- Closes the underside of a small ducted quadcopter, and is what it lands on.
- Datum: craft's centre on the floor.
- Above it, the guard's edge lies at 12.5 mm. Four round posts, 4.8 mm across, end at 11.7 mm, 30 mm out on both axes, and take M2 screws from below.
- Four air ducts of 34.8 mm radius, centred at (±38.2, ±38.2), must stay clear.
- Inside hangs a video unit of 30 x 30 x 12 mm from a face at 16.5 mm, turned 45°. Its socket and card face one diagonal side and must be reached from outside.
- The video unit draws up to 1 A at 14.8 V and is cooled only by the rotors' draught.
- Landing knocks of 128 N in all.
- Needed: 12,000 a year.

The four ducts leave a star-shaped space, so the cover is a star-shaped tub whose sides follow the duct radius. Its four legs slope up at 30 degrees to the posts. It is moulded in nylon with 1.2 mm walls, tough enough for hard landings.

Each leg end has a shallow recess that drops over its post with 0.2 mm play and locates the cover. The screw heads sit in deep counterbores at 9.9 mm, well off the ground, with 1.8 mm of nylon under each head.

Air gets in through 24 holes of 2.5 mm in the floor and five slots in each of three sides. Four feet 0.5 mm high keep the floor holes off the ground. Three sides also dip in an arch at the rim. The fourth is cut down to 2.4 mm, as the port for socket and card.

The side openings would normally need slides. Their edges lean by 3 degrees or more, so steel can shut on steel in the plain opening direction.

CAD program (CadQuery, mm):

```python
"""Belly cover."""

from math import cos, hypot, radians, tan
import cadquery as cq

MOTOR_AT = 38.2  # rotor axes, in x and y
POST_AT = 30  # the four posts whose screws join plate, guard and belly cover
M2_FREE = 2.4
M2_SINK = 4.2
DRAFT = 1
PLAY = 0.2
SHUT_OFF = 3  # lean of an opening's edge, where steel shuts on steel in the mould
BORE_R = 34.8
BORE_Z = 12.5
GAP_HALF, GAP_RUN = 12.4, 3  # air gap between the guard and the belly cover
POST_D, SPIGOT_H = 4.8, 0.8
BELLY_WALL, BELLY_TIP_AT, BELLY_KNEE_Z, BELLY_TUCK = 1.2, 29.3, 5.3, 2.2
BELLY_FLOOR_R, BELLY_LEG_SLOPE, FOOT_H, FOOT_R, BELLY_ROOM_R = 20.5, 30, 0.5, 19, 26.3
BELLY_SEAT_Z, ARCH_Z, PORT_Z = 9.9, 9.3, 2.4
VENT_D, VENT_RINGS = 2.5, ((3, 4, 0), (8, 8, 0), (13, 12, 15))  # radius, count, first angle
GILL_W, GILL_Z, GILL_STEP, GILL_COUNT, GILL_DEEP = 2.5, 7.8, 7.5, 5, 2.6


def slope(angle):
    return tan(radians(angle))


def both_sides(half):
    """A closed outline from its +x half."""
    return [*half, *[(-x, z) for x, z in reversed(half)]]


def about_z(body, angle):
    return body.rotate((0, 0, 0), (0, 0, 1), angle)


def turned(profile):
    """A profile (r, z) turned about z."""
    return cq.Workplane("XZ").polyline(profile).close().revolve(360, (0, 0), (0, 1))


def pin(d, z_tip, z_root):
    """A drafted boss or core pin, d across at its tip."""
    return turned([(0, z_tip), (d / 2, z_tip), (d / 2 + abs(z_root - z_tip) * slope(DRAFT), z_root), (0, z_root)])


def star(inset, z):
    """The space between the four ducts, with a round tip on each leg."""
    r = BORE_R + inset
    span = hypot(MOTOR_AT - BELLY_TIP_AT, MOTOR_AT)
    start = (MOTOR_AT + (BELLY_TIP_AT - MOTOR_AT) * r / span, MOTOR_AT - MOTOR_AT * r / span)
    end = (start[1], start[0])
    middle = (MOTOR_AT - r * cos(radians(45)), MOTOR_AT - r * cos(radians(45)))
    point = (0, BELLY_TIP_AT + span - r)
    outline = cq.Workplane("XY", origin=(0, 0, z)).moveTo(*start)
    for c, s in ((1, 0), (0, 1), (-1, 0), (0, -1)):
        m, e, p, n = [(x * c - y * s, x * s + y * c) for x, y in (middle, end, point, (-start[1], start[0]))]
        outline = outline.threePointArc(m, e).threePointArc(p, n)
    return outline.close().val()


def belly_body(inset):
    """The tub's solid form, inset from its skin; the inset ones run out above and stop short of the legs' ends."""
    floor, top = (FOOT_H + inset, BORE_Z + 1) if inset else (0, BORE_Z)
    tuck = BELLY_TUCK * (1 - floor / BELLY_KNEE_Z)
    lean = (BORE_Z - BELLY_KNEE_Z) * slope(1.5)
    rise = inset / cos(radians(BELLY_LEG_SLOPE))
    sections = [
        star(inset + lean + tuck, floor),
        star(inset + lean, BELLY_KNEE_Z),
        star(inset + (BORE_Z - top) * slope(1.5), top),
    ]
    edge = BELLY_ROOM_R + BELLY_WALL - inset if inset else 40
    bowl = turned([
        (0, rise - slope(BELLY_LEG_SLOPE)),
        (BELLY_FLOOR_R - 1, rise - slope(BELLY_LEG_SLOPE)),
        (edge, rise + (edge - BELLY_FLOOR_R) * slope(BELLY_LEG_SLOPE)),
        (edge + 0.3, top + 1),
        (0, top + 1),
    ])
    return cq.Workplane(obj=cq.Solid.makeLoft(sections, True)).intersect(bowl)


def gills():
    """Five slots in each of three sides, with leaning flanks and ends; their width is that at half height."""
    flare = (GILL_Z / 2 + 1) * slope(SHUT_OFF)
    half = [(GILL_W / 2 + flare, -1), (GILL_W / 2 - GILL_Z / 2 * slope(SHUT_OFF), GILL_Z)]
    back = -BORE_R - GILL_DEEP
    low, high = -2, GILL_Z + 1
    room = (
        cq.Workplane("XZ")
        .polyline([
            (back + (low - FOOT_H) * slope(SHUT_OFF), low),
            (0, low),
            (0, high),
            (back + (high - FOOT_H) * slope(SHUT_OFF), high),
        ])
        .close()
        .extrude(GILL_W, both=True)
    )
    gill = (
        cq.Workplane("YZ", origin=(back - 1, 0, 0))
        .polyline(both_sides(half))
        .close()
        .extrude(GILL_DEEP + 2)
        .edges("|X")
        .edges(">Z")
        .fillet(1)
        .intersect(room)
    )
    steps = [GILL_STEP * (k - GILL_COUNT // 2) for k in range(GILL_COUNT)]
    return [about_z(about_z(gill, 45 + a).translate((MOTOR_AT, MOTOR_AT, 0)), q) for q in (0, 90, 180) for a in steps]


def side_opening(half, r, reach=26):
    """An opening towards +x, with its lower corners rounded."""
    return (
        cq.Workplane("YZ", origin=(14, 0, 0))
        .polyline(both_sides(half))
        .close()
        .extrude(reach - 14)
        .edges("|X")
        .edges("<Z")
        .fillet(r)
    )


def belly_openings():
    """An arch in three sides, and the port for the video unit's socket and card in the fourth."""
    arch = side_opening([(GAP_HALF - GAP_RUN, ARCH_Z), (GAP_HALF, BORE_Z + 0.01), (GAP_HALF, BORE_Z + 1)], 2)
    port = side_opening([(GAP_HALF - (BORE_Z + 1 - PORT_Z) * slope(SHUT_OFF), PORT_Z), (GAP_HALF, BORE_Z + 1)], 2.5)
    return [*[about_z(arch, a) for a in (45, 135, 225)], about_z(port, -45)]


def make_belly_cover():
    belly = belly_body(0)
    belly = belly.cut(turned([(0, -1), (FOOT_R + 1, -1), (FOOT_R - 0.5, FOOT_H), (0, FOOT_H)]))  # leaves four feet
    belly = belly.cut(belly_body(BELLY_WALL))
    for opening in belly_openings() + gills():
        belly = belly.cut(opening)
    for r, count, first in VENT_RINGS:
        vents = cq.Workplane("XY").polarArray(r, first, 360, count).circle(VENT_D / 2).extrude(PORT_Z, both=True)
        belly = belly.cut(vents)
    sink = pin(M2_SINK, BELLY_SEAT_Z, 0).translate((POST_AT, 0, 0))
    for a in (0, 90, 180, 270):
        belly = belly.cut(about_z(sink, a))
    posts = cq.Workplane("XY", origin=(0, 0, BORE_Z)).polarArray(POST_AT, 0, 360, 4)
    belly = belly.cut(posts.circle(POST_D / 2 + PLAY).extrude(SPIGOT_H, both=True))
    posts = cq.Workplane("XY", origin=(0, 0, BORE_Z)).polarArray(POST_AT, 0, 360, 4)
    return belly.cut(posts.circle(M2_FREE / 2).extrude(BORE_Z / 2, both=True))


result = make_belly_cover()
```
